A motor shaft has to drive the wave generator of a reducer; this part joins them. Datum is the generator's motor-side face, with distances toward the gear positive.

- **Generator:** 14 mm bore from 0 to 6.3 mm. Three M3 screws on a 22 mm circle come from the gear side and stand 3 mm out of the datum face.
- **Shaft:** 8 mm, ending at 11.4 mm, cross-drilled 2.5 mm at 8.6 mm.
- **Room:** a fixed plate stands 3.5 mm off on the motor side, with a 52 mm recess. Past the generator, screw heads leave a clear radius of 10.7 mm.

It turns at up to about 3,700 rpm in grease and carries 1.3 N m at worst. The generator must run true to the shaft within hundredths of a millimetre. Quantity: 120 a year.

Concentricity rules this part, so I turn it from bar with the pilot and shaft bore finished in one chucking. Stainless 303 cuts cleanly and holds small threads.

The pilot is 13.99 mm, giving 0.01 mm of play in the generator. It runs on beyond the generator to the shaft's end at 11.4 mm. There a 2.5 mm cross hole meets the shaft's own, clear of the generator, and a pin 12 mm long stays inside the outline. At 1.3 N m the pin presses the 3 mm walls with roughly 130 N a side, about 26 MPa over 2 mm of contact.

On the motor side a 29 mm flange takes the three M3 screws. It is 3 mm thick: six turns of thread, just what the screws reach, and 0.5 mm short of the fixed plate.

The part in FreeCAD (millimetres):

```python
"""Input adaptor. z runs toward the motor: the brief's datum lies at z = 47, and its distances are 47 - z."""

import math
import FreeCAD as App
import Part
from FreeCAD import Vector

GEAR_TOP = 47
PILOT_PLAY = 0.01  # on the pilot's diameter: the wave generator sits within 0.005 of the pilot's axis
WAVE_BORE = 14
WAVE_PCD = 22
MOTOR_SHAFT = 8
ADAPTOR_Z = 35.6
ADAPTOR_TOP = 50
CROSS_PIN = 2.5
CROSS_PIN_Z = 38.4


def sin(a):
    return math.sin(math.radians(a))


def cos(a):
    return math.cos(math.radians(a))


def around(d, angles, start=0):
    """Points on a circle, at these angles or evenly spaced if a count is given."""
    if isinstance(angles, int):
        angles = [start + 360 * k / angles for k in range(angles)]
    return [(d / 2 * cos(a), d / 2 * sin(a)) for a in angles]


def turn(profile):
    """A solid of revolution about z, from points (radius, z)."""
    points = [Vector(r, 0, z) for r, z in profile]
    face = Part.Face(Part.makePolygon(points + points[:1]))
    return face.revolve(Vector(0, 0, 0), Vector(0, 0, 1), 360)


WAVE_HOLES = around(WAVE_PCD, 3, 90)
ADAPTOR_R = (WAVE_BORE - PILOT_PLAY) / 2
INPUT_ADAPTOR = [
    # outside, upward
    (ADAPTOR_R - 0.4, ADAPTOR_Z),
    (ADAPTOR_R, ADAPTOR_Z + 0.4),
    (ADAPTOR_R, GEAR_TOP),
    (14.5, GEAR_TOP),
    (14.5, ADAPTOR_TOP - 0.3),
    (14.2, ADAPTOR_TOP),
    # bore, downward
    (MOTOR_SHAFT / 2 + 0.4, ADAPTOR_TOP),
    (MOTOR_SHAFT / 2, ADAPTOR_TOP - 0.4),
    (MOTOR_SHAFT / 2, ADAPTOR_Z + 0.3),
    (MOTOR_SHAFT / 2 + 0.3, ADAPTOR_Z),
]

adaptor = turn(INPUT_ADAPTOR)
holes = [Part.makeCylinder(3 / 2, ADAPTOR_TOP - GEAR_TOP + 2, Vector(x, y, GEAR_TOP - 1)) for x, y in WAVE_HOLES]
cross_pin = Part.makeCylinder(CROSS_PIN / 2, WAVE_BORE, Vector(-WAVE_BORE / 2, 0, CROSS_PIN_Z), Vector(1, 0, 0))
for tool in [*holes, cross_pin]:
    adaptor = adaptor.cut(tool)

result = adaptor
Part.show(result)
```
